- Crossbar that carries the gate of a slit valve on top of a lifting stem, inside a vacuum chamber. 600 a year.
- Datum: the stem's axis and its end face.
- Stem: end face 33 mm wide, reaching 14 mm behind the axis and 12.5 mm in front, on the seat's side. Central spigot 15.95 mm across, 5 mm long. This joint is never taken apart.
- Gate: three M6 threads in line, 86 mm apart, 34 mm above the datum face. Its mounting face lies 4 mm behind the axis there. The screws enter from the back.
- Shut and loaded, the stem leans 1° toward the seat. The gate must then stand square.
- Load: 2,300 N at the screw line, pushing the gate off its seat.
- It must pass a round-ended opening 206 x 40 mm, centred on the axis.
- 1e-7 mbar, 90 °C, no trapped gas.

The opening sets the outline. At 191 x 28 mm the bar's corners clear the round ends by 1.2 mm.

It is milled from 304 flat bar, which welds to the stem and can be electropolished for vacuum.

A 10 mm tongue carries the gate, and a rib 9 mm high keeps the full 28 mm depth at its foot. If the screws share the load, each outer one puts 767 N about 70 mm beyond the stem's edge. The rib alone, at 1,176 mm³, would see 45 MPa, against about 205 for 304.

The gate bears on a raised land round the screws. The land leans back 1°, which cancels the stem's lean. It is finished after welding, so weld distortion does not tilt the gate. Counterbores 6.5 mm deep sink the screw heads.

A 16 mm socket locates the stem. The weld would close off the space inside it, so a 0.5 mm recess and a 3 mm hole through the rib open that space to pumping and rinsing.

The model, in FreeCAD:

```python
"""Gate holder."""

import FreeCAD as App
import Part
from FreeCAD import Vector

EDGE = 0.5
CLEAR = {3: 3.4, 5: 5.5, 6: 6.4, 8: 9}
HOLDER_L = 191
HOLDER_H = 40
HOLDER_T = 28
HOLDER_R = 1
HOLDER_RIB, TONGUE_T, LAND, RELIEF = 9, 10, 12.5, 0.5
LAND_LEAN = 1  # the gate lies square on its seat when the stem is tilted and loaded
GATE_SCREWS_AT, GATE_PITCH, GATE_CBORE = 34, 86, (10.5, 6.5)
SPIGOT_D, SPIGOT_L, VENT_D, WELD_ROOT = 16, 5, 3, (29, 22)


def slot(length, width, height):
    """A round-ended slot along X, centred on the origin and standing on z = 0."""
    r = width / 2
    a = length / 2 - r
    wire = Part.Wire([
        Part.LineSegment(Vector(-a, -r, 0), Vector(a, -r, 0)).toShape(),
        Part.Arc(Vector(a, -r, 0), Vector(a + r, 0, 0), Vector(a, r, 0)).toShape(),
        Part.LineSegment(Vector(a, r, 0), Vector(-a, r, 0)).toShape(),
        Part.Arc(Vector(-a, r, 0), Vector(-a - r, 0, 0), Vector(-a, -r, 0)).toShape(),
    ])
    return Part.Face(wire).extrude(Vector(0, 0, height))


seat = TONGUE_T - HOLDER_T / 2
screws = [(n * GATE_PITCH, GATE_SCREWS_AT) for n in (-1, 0, 1)]

holder = Part.makeBox(HOLDER_L, HOLDER_T, HOLDER_H, Vector(-HOLDER_L / 2, -HOLDER_T / 2, 0))
holder = holder.makeFillet(HOLDER_R, [e for e in holder.Edges if e.BoundBox.YLength > HOLDER_T / 2])

# the gate bears on the land round its screws
land = Part.makeBox(2 * HOLDER_L, HOLDER_T, 2 * LAND, Vector(-HOLDER_L, seat, GATE_SCREWS_AT - LAND))
land = land.rotated(Vector(0, seat, GATE_SCREWS_AT), Vector(1, 0, 0), LAND_LEAN)
relief = Part.makeBox(2 * HOLDER_L, HOLDER_T, HOLDER_H - HOLDER_RIB - LAND,
                      Vector(-HOLDER_L, seat - RELIEF, HOLDER_RIB))
holder = holder.cut(land.fuse(relief))

cbore_d, cbore_depth = GATE_CBORE
for x, z in screws:
    front = Vector(x, -HOLDER_T / 2, z)
    holder = holder.cut(Part.makeCylinder(CLEAR[6] / 2, HOLDER_T, front, Vector(0, 1, 0)))
    holder = holder.cut(Part.makeCylinder(cbore_d / 2, cbore_depth, front, Vector(0, 1, 0)))

holder = holder.cut(Part.makeCylinder(SPIGOT_D / 2, SPIGOT_L + EDGE))
# the weld fuses all that touches, and its root is open to rinsing and pumping
holder = holder.cut(slot(*WELD_ROOT, EDGE))
holder = holder.cut(Part.makeCylinder(VENT_D / 2, HOLDER_RIB, Vector(0, SPIGOT_D / 2, 0)))

result = holder.removeSplitter()
Part.show(result)
```
